The upper bearing of a slewing arm hangs from the head of a steel column, and this part ties the two together. It also keeps rain out of the column.

From the column's axis, x forward:
- Column end: 203.2 mm square tube, corners of 15.9 mm radius; the part lies on it and is joined all round.
- Arm axis: vertical, at x = 238.
- Under the part sits a round bearing housing, 94 mm across. Four M8 bolts hold it on a 76 mm circle, at 45° to x. Two 8 mm spring pins lie on the same circle, square to x, reach 14 mm into the part and carry the side load.
- Load: 14 kN horizontally at the arm axis, 18 mm below the part, in any direction the arm points. The weight goes elsewhere.
- Forty a year, outdoors, painted.

The load lies almost in the plane of the part, so a flat plate is the natural shape: S355, 19.05 mm thick, laser-cut in one outline. Its rear is the column's own rounded square, which closes the tube. From there straight flanks taper to a round nose of 54 mm radius about the arm axis.

The flanks leave 13.6 mm of metal outside each spring-pin hole. Each pin carries 7 kN, which bears on 8 × 14 mm at 63 MPa. Sideways, 14 kN acts 136 mm ahead of the column's face, where the plate is nearly 200 mm wide: 16 MPa. Forwards, it acts 27.5 mm below the plate's middle. That moment is the same all the way back to the column, so it tells most at the two rear bolt holes, where 111 mm of width is left: 58 MPa, still far below what S355 bears.

The bolt holes are 9 mm, with room to find the threads. The pin holes are 8 mm, because they locate the housing. I drill all six after cutting, since a laser-cut edge is too rough and tapered for a pin fit.

CAD program (FreeCAD, mm):

```python
"""Column cap."""

import math
import FreeCAD as App
import Part
from FreeCAD import Vector


def sin(degrees):
    return math.sin(math.radians(degrees))


def cos(degrees):
    return math.cos(math.radians(degrees))


def ring_of(diameter, count, first=0):
    return [(diameter / 2 * cos(first + 360 * k / count), diameter / 2 * sin(first + 360 * k / count)) for k in range(count)]


def drill(shape, bores):
    return shape.cut([Part.makeCylinder(d / 2, LUG_T, at) for at, d in bores])


def box_tube(w, h, wall, r=None):
    return {"type": "box", "w": w, "h": h, "wall": wall, "r": r or 2 * wall}


COLUMN_TUBE = box_tube(203.2, 203.2, 7.94)
FACE = COLUMN_TUBE["w"] / 2
LUG_T = 19.05
LUG_R = 54
SHOULDER_X = 238
HOUSING_PCD = 76
HOUSING_BOLTS, HOUSING_DOWELS = ring_of(HOUSING_PCD, 4, 45), ring_of(HOUSING_PCD, 2, 90)
DOWEL_D = 8
LUG_BORES = [(Vector(SHOULDER_X + x, y, 0), d) for d, holes in ((9, HOUSING_BOLTS), (DOWEL_D, HOUSING_DOWELS)) for x, y in holes]


def tongue(root, low, high, centre, radius):
    """From an edge at x = root, between low and high, to a round end."""
    def touch(y, side):
        run = Vector(root, y, 0) - centre
        turn = math.degrees(math.atan2(run.y, run.x) + side * math.acos(radius / run.Length))
        return centre + Vector(cos(turn), sin(turn), 0) * radius

    out = 1 if centre.x > root else -1
    start, end = touch(low, out), touch(high, -out)
    sides = Part.makePolygon([start, Vector(root, low, 0), Vector(root, high, 0), end])
    tip = Part.Arc(end, centre + Vector(out * radius, 0, 0), start).toShape()
    return Part.Face(Part.Wire(sides.Edges + [tip]))


cap = Part.makeBox(2 * FACE, 2 * FACE, LUG_T, Vector(-FACE, -FACE, 0))
corners = [e for e in cap.Edges if e.BoundBox.ZLength > LUG_T / 2]
cap = cap.makeFillet(COLUMN_TUBE["r"], corners)
lug = tongue(FACE - COLUMN_TUBE["r"], -FACE, FACE, Vector(SHOULDER_X, 0, 0), LUG_R)
cap = cap.fuse(lug.extrude(Vector(0, 0, LUG_T))).removeSplitter()
cap = drill(cap, LUG_BORES)

result = cap
Part.show(result)
```
